Design the end piece of a removable bookcase cornice, in a traditional profile and dark polished wood. The front piece will repeat your profile.

Datums are the bookcase's centreline, its rear face and the top of the deck on which the cornice rests. The deck's edge band reaches 439 mm from the centreline. Two 8 mm pegs stand 10 mm out of the deck, 426.5 mm from the centreline and 85 and 229 mm from the rear. A top board, 12 mm thick, has its ends 414 mm from the centreline and its upper face 32 mm above the deck. A rear rail fits between the two end pieces and is 812 mm long. The front piece begins 314 mm from the rear.

Project no more than 30 mm beyond the band. The cornice must lift off by hand. 600 a year, left and right.

The same profile runs the whole length, so this is mahogany moulded in lengths, crosscut to 314 mm and then drilled and varnished.

The section is 53 mm wide and 32 mm high. It reaches inwards to the rear rail, which gives it a flat foot broad enough to take the pegs. A rebate 8 mm wide and 12 mm deep along the inner top edge carries the top board flush. Outside, a fillet, cove, bead, large ovolo and rounded cap step out to 20 mm beyond the band.

Two holes in the underside, 8.5 mm in diameter and 11 mm deep, drop over the pegs. The 0.5 mm of play lets the cornice lift off by hand, and the extra 1 mm of depth makes it rest on the deck, not on the peg ends. The holes lie symmetrically about the middle of the length, so one piece serves both ends.

The model, in CadQuery:

```python
"""Cornice end. x runs along the piece from the middle of its length, y outwards from
the edge of the deck's band (439 mm from the centreline), z up from the top of the deck."""

import cadquery as cq

WIDTH = 868
UPPER_D = 316
POST_R = 10
POST_PROUD = 8
SIDE_T = 15
TOP_T = 12
PLAY = 0.5
PEG_D = 8
PEG_UP = 10
PEG_END = 85
JOINT = POST_R - POST_PROUD  # the front piece begins this far behind the face of the bookcase's top door, which is UPPER_D from the rear
PEG_X = (WIDTH - SIDE_T) / 2
PEG_Y = (PEG_END, UPPER_D - JOINT - PEG_END)
BAND_PROUD = 5
CORNICE_H, CORNICE_PROUD = 32, 20
CORNICE_IN = 33
CORNICE_LEDGE = 8
BAND_X = WIDTH / 2 + BAND_PROUD


def cornice_section():
    """From below: a fillet, a cove, a bead, a large ovolo and a rounded cap."""
    return (
        cq.Workplane("YZ")
        .moveTo(8, CORNICE_H)
        # rebate for the top, in the wide end pieces
        .lineTo(CORNICE_LEDGE - CORNICE_IN, CORNICE_H)
        .lineTo(CORNICE_LEDGE - CORNICE_IN, CORNICE_H - TOP_T)
        .lineTo(-CORNICE_IN, CORNICE_H - TOP_T)
        .lineTo(-CORNICE_IN, 0)
        .lineTo(7, 0)
        .lineTo(7, 3)
        .radiusArc((13, 9), 8)
        .lineTo(16, 9)
        .radiusArc((16, 14), -2.6)
        .lineTo(16, 15)
        .lineTo(CORNICE_PROUD, 15)
        .radiusArc((11, 26), -13)
        .lineTo(10, 26)
        .lineTo(10, CORNICE_H - 2)
        .radiusArc((8, CORNICE_H), -2)
        .close()
    )


def cornice_end_holes():
    return [(y - (UPPER_D - JOINT) / 2, PEG_X - BAND_X) for y in PEG_Y]


end = cornice_section().extrude((UPPER_D - JOINT) / 2, both=True)
holes = (
    cq.Workplane("XY")
    .pushPoints(cornice_end_holes())
    .circle((PEG_D + PLAY) / 2)
    .extrude(PEG_UP + 1)
)

result = end.cut(holes)
```
